A cable plug is held in its cage by two sprung flaps. This part lifts both when a hand grip is pulled, then returns.

- Datum: x centreline, y from the plug's front, z from its seam.
- Flaps: one a side at z 0, reaching 1.0 mm in from x ±11.29, ends at y 54; a lead on the housing can lift the last 0.4 mm.
- Travel: 2.5 mm toward the cable.
- Housing: slots 0.8 mm wide and 4 mm high at x ±9.7, y 58.5 to 84; tracks open to the side ahead, from y 49, and behind. Their floor is at x ±10.3 up to y 52.2, slopes to ±9.3 at y 54.4, and is at ±10.0 behind y 93. A recess 10.5 mm wide, y 102 to 108.3, z -5.0 to -5.8, can stop the part both ways.
- Springs: one a side at x ±9.7, 1.6 mm outside and 1.1 mm inside, y 66 to 78 at rest. The housing holds the rear end; each pushes with 2.3 to 3.8 N.
- Grip: soft plastic moulded on between y 100.8 and 106.6; it pulls with 90 N.
- Needed: 100,000 a year.

The slots leave room for sheet metal, and both flaps must lift together. One progressive-die stamping does this, in 0.4 mm 301 stainless, three-quarter hard so that it still folds at a 1.6 mm inside radius.

Each arm has a 24° ramp. Over 2.5 mm it rises 1.1 mm. Less clearance and bend rounding, that lifts the flap about 0.95 mm, and the housing's lead does the rest. The tip ahead of the crest turns in, so it does not snag in the cage.

A window in each arm holds the spring on two pilots, 0.8 mm wide and 3.5 mm long. Their 0.89 mm diagonal enters the 1.1 mm bore.

The crosspiece ties the arms and meets the ends of the recess. It is 3.8 mm long in y, which leaves exactly 2.5 mm of travel. At 90 N its overhang sees 45 x 5.15 / 0.96 = 241 MPa.

Two 1.4 mm holes in each ear let the grip's plastic flow through and lock.

CAD program (CadQuery, mm):

```python
"""Release slide."""

import math
import cadquery as cq

WIDTH = 22.58
LATCH_Y = 54.0
HALF = WIDTH / 2
RUN = 0.2
SHEET, BEND_R, STROKE, RAMP = 0.4, 1.6, 2.5, 24.0
ARM_H, ARM_X, CREST_X, TIP_X, EAR_X = 3.6, 9.7, HALF - SHEET / 2, 10.7, 10.4
ARM_Y, CREST_L, CREST_END, JOGGLE_Y, JOGGLE_L, EAR_END = 49.2, 1.2, LATCH_Y - STROKE, 87.0, 3.0, 105.8
VALLEY_Y = CREST_END + (CREST_X - ARM_X) / math.tan(math.radians(RAMP))
ARM = [(TIP_X, ARM_Y), (CREST_X, CREST_END - CREST_L), (CREST_X, CREST_END), (ARM_X, VALLEY_Y),  # turned-in tip, crest, and the ramp that lifts the cage's flap
       (ARM_X, JOGGLE_Y), (EAR_X, JOGGLE_Y + JOGGLE_L), (EAR_X, EAR_END)]  # the ear that the grip is moulded on
CROSS_Y, CROSS_Z, EAR_HOLE, EAR_HOLES = 102.0, -5.6, 1.4, (0.2, -2.0)  # the crosspiece ties the ears
SPRING_L = 12.0
SPRING_Y = 66.0
SPRING_END, WINDOW_H, PILOT_W, PILOT_L = SPRING_Y + SPRING_L, 2.0, 0.8, 3.5
TAB_Z = CROSS_Z + SHEET / 2


def both_sides(points):
    """The outline that is symmetric about x = 0."""
    return points + [(-x, y) for x, y in reversed(points)]


def left(a, b):
    """The unit normal to the left of the way from a to b."""
    return cq.Vector(a.y - b.y, b.x - a.x).normalized()


def strip(workplane, points):
    """The section of the slide's sheet along a bent middle line."""
    points = [cq.Vector(x, y) for x, y in points]
    half, bend = SHEET / 2, BEND_R + SHEET / 2
    start = points[0] + left(points[0], points[1]) * half
    section = workplane.moveTo(start.x, start.y)
    for way in (points, points[::-1]):  # up one face of the sheet, back down the other
        normals = [left(a, b) for a, b in zip(way, way[1:])]
        for corner, n1, n2 in zip(way[1:], normals, normals[1:]):
            middle = (n1 + n2).normalized()
            radius = math.copysign(bend, n1.cross(n2).z)  # positive where the way turns left
            centre = corner + middle * (radius / middle.dot(n1))
            p, q, r = [(centre + n * (half - radius)).toTuple()[:2] for n in (n1, middle, n2)]
            section = section.lineTo(*p).threePointArc(q, r)
        for side in (half, -half):
            end = way[-1] + normals[-1] * side
            section = section.lineTo(end.x, end.y)
    return section.close()


def spring_window():
    """The window (y, z) in an arm, in which a spring sits on two pilots. It ends just behind the spring's seat in the housing."""
    front, rear, pilot = SPRING_Y, SPRING_END + RUN, PILOT_W / 2
    half = [(front + PILOT_L, pilot), (front, pilot), (front, WINDOW_H / 2), (rear, WINDOW_H / 2), (rear, pilot), (rear - PILOT_L, pilot)]
    return half + [(y, -z) for y, z in reversed(half)]


crosspiece = strip(
    cq.Workplane("XZ", origin=(0, CROSS_Y, 0)), both_sides([(EAR_X, 0), (EAR_X, TAB_Z)])
).extrude(-(EAR_END - CROSS_Y))
arm = strip(cq.Workplane("XY", origin=(0, 0, -ARM_H / 2)), ARM).extrude(ARM_H)

window = spring_window()
holes = (
    cq.Sketch()
    .polygon(window + window[:1])
    .vertices()
    .fillet(SHEET / 2)
    .reset()
    .push([((CROSS_Y + EAR_END) / 2, z) for z in EAR_HOLES])
    .circle(EAR_HOLE / 2)
    .reset()
)

slide = (
    crosspiece
    .union(arm)
    .union(arm.mirror("YZ"))
    .cut(cq.Workplane("YZ").placeSketch(holes).extrude(HALF, both=True))
)

result = slide
```
